This piece guides the foot of a pallet stopper's lifting rod in a 50 mm bore. Heights are from its lower end. A split guide ring, 50 x 46 x 6 mm, centred at 4.5 mm, takes 4.5 kN sideways in a blow. Inside, a coupling 36 mm across needs room up to 24.5 mm and hangs on four M3 threads, 7 mm long, on an 18 mm square. An 8 mm lead screw reaches up to 46 mm. A ring magnet, 49 x 40 x 4 mm, lies from 33.5 mm; the 2 mm lip of its keeper follows. The hollow rod begins at 39.5 mm, with a 26 mm bore 9 mm deep, then M24 x 1.5, tightened to 80 N m. At 57.5 mm a shock absorber stands on the piston with 3.1 kN; its stem has a tang 3.75 mm wide and 4 mm long that must not turn. Make 400 a year.

The sideways load decides the upper neck. From the guide ring to the magnet's upper face is 33 mm, so 4,500 × 33 = 149 N m bends a 25.96 mm pilot with an 11 mm hole in it: about 89 MPa. 6061-T6 carries that and keeps the moving mass low. The pilot is 8 mm long, with a 1 mm root radius, so the rod's bore takes the bending before the thread does.

The piston is turned from both ends. Its body is 49.5 mm across, so only the guide ring touches the bore. A 40 mm room takes the coupling and leaves 3 mm of wall behind the ring. The 11 mm hole goes 47 mm up for the lead screw, with a 6 mm cross hole to vent it.

The magnet sits on a 39.9 mm seat. Two flats, 46 mm apart, hold the piston for the 80 N m. A 4 mm slot across the top keeps the absorber's tang from turning.

CAD program (OpenSCAD, mm):

```openscad
// Piston.

$fn = 192;
eps = 0.01;

LEAD_IN = 0.5;
PLAY = 0.04;  // off the shaft, in running and locating fits
PITCH = 0.5;  // ISO metric coarse, M3
CONNECTOR_H = 20;
FLOAT = 2;
COUPLING_SQUARE = 18;
STUD_THREAD = 7;
PISTON_D = 49.5;
PISTON_H = 33.5;
PISTON_ROOM_D = 40;
PISTON_TOP = 57.5;
SKIRT = 2.5;
PISTON_FLATS = 46;
PISTON_FLAT_H = 8;
PISTON_PILOT_D = 26;
PISTON_PILOT_L = 8;
ROOT_R = 1;
PISTON_THREAD = 24;
PISTON_HOLE_D = 11;
PISTON_HOLE_H = 47;
CROSS_HOLE_D = 6;
CROSS_HOLE_Z = 29;
BAND_D = 46;
BAND_W = 6;
BAND_Z = 1.5;
MAGNET_BORE = 40;
MAGNET_T = 4;
// the seat stands over the skirt, and has a round relief at its root
MAGNET_SEAT_D = MAGNET_BORE - 0.1;
MAGNET_RELIEF_W = 2.5;
PISTON_ROOM_H = SKIRT + CONNECTOR_H + FLOAT;
STEM_D = 8;
TANG_W = 4;
TANG_L = 4;

shoulder = PISTON_H + MAGNET_T;
pilot = PISTON_PILOT_D - PLAY;

function arc(x, y, r, from, to, n = 16) =
    [for (i = [0:n]) let (a = from + (to - from) * i / n) [x + r * cos(a), y + r * sin(a)]];

// Hole from its mouth up, flat-bottomed or with a 140 degree drill point.
module hole(d, depth, point = false) {
    rotate_extrude()
        polygon([
            [0, -eps],
            [d / 2, -eps],
            [d / 2, depth],
            [0, depth + (point ? d / 2 * tan(20) : 0)]
        ]);
}

// Blind thread, drilled so many pitches deeper.
module tapped(m, depth, pitches = 3) {
    hole(m, depth);
    hole(m - PITCH, depth + pitches * PITCH, point = true);
}

module tang_slot() {
    hull()
        for (side = [-1, 1])
            translate([0, side * STEM_D / 2]) circle(d = TANG_W);
}

module body() {
    rotate_extrude()
        polygon(concat(
            [
                // room
                [0, PISTON_ROOM_H],
                [PISTON_ROOM_D / 2, PISTON_ROOM_H],
                [PISTON_ROOM_D / 2, LEAD_IN],
                [PISTON_ROOM_D / 2 + LEAD_IN, 0],
                // skirt and band groove
                [PISTON_D / 2 - LEAD_IN, 0],
                [PISTON_D / 2, LEAD_IN],
                [PISTON_D / 2, BAND_Z],
                [BAND_D / 2, BAND_Z],
                [BAND_D / 2, BAND_Z + BAND_W],
                [PISTON_D / 2, BAND_Z + BAND_W],
                [PISTON_D / 2, PISTON_H - LEAD_IN],
                [PISTON_D / 2 - LEAD_IN, PISTON_H]
            ],
            // relief of the magnet seat
            arc(MAGNET_SEAT_D / 2, PISTON_H + ROOT_R, ROOT_R, 270, 180),
            arc(MAGNET_SEAT_D / 2, PISTON_H + MAGNET_RELIEF_W - ROOT_R, ROOT_R, 180, 90),
            [
                [MAGNET_SEAT_D / 2, shoulder - LEAD_IN],
                [MAGNET_SEAT_D / 2 - LEAD_IN, shoulder]
            ],
            // pilot and thread
            arc(pilot / 2 + ROOT_R, shoulder + ROOT_R, ROOT_R, 270, 180),
            [
                [pilot / 2, shoulder + PISTON_PILOT_L - LEAD_IN],
                [pilot / 2 - LEAD_IN, shoulder + PISTON_PILOT_L],
                [PISTON_THREAD / 2, shoulder + PISTON_PILOT_L],
                [PISTON_THREAD / 2, PISTON_TOP - 1],
                [PISTON_THREAD / 2 - 1, PISTON_TOP],
                [0, PISTON_TOP]
            ]
        ));
}

difference() {
    body();

    // for a 46 mm spanner
    for (side = [-1, 1])
        translate([0, side * (PISTON_FLATS + PISTON_D) / 2, PISTON_H - PISTON_FLAT_H / 2 + eps / 2])
            cube([PISTON_D, PISTON_D, PISTON_FLAT_H + eps], center = true);

    hole(PISTON_HOLE_D, PISTON_HOLE_H, point = true);

    translate([0, 0, PISTON_TOP - TANG_L - 0.5])
        linear_extrude(TANG_L + 0.5 + eps) tang_slot();

    // vents the screw's hole
    translate([0, 0, CROSS_HOLE_Z])
        rotate([0, -90, 0]) hole(CROSS_HOLE_D, PISTON_D);

    for (x = [-1, 1], y = [-1, 1])
        translate([x * COUPLING_SQUARE / 2, y * COUPLING_SQUARE / 2, PISTON_ROOM_H])
            tapped(3, STUD_THREAD + 1);
}
```
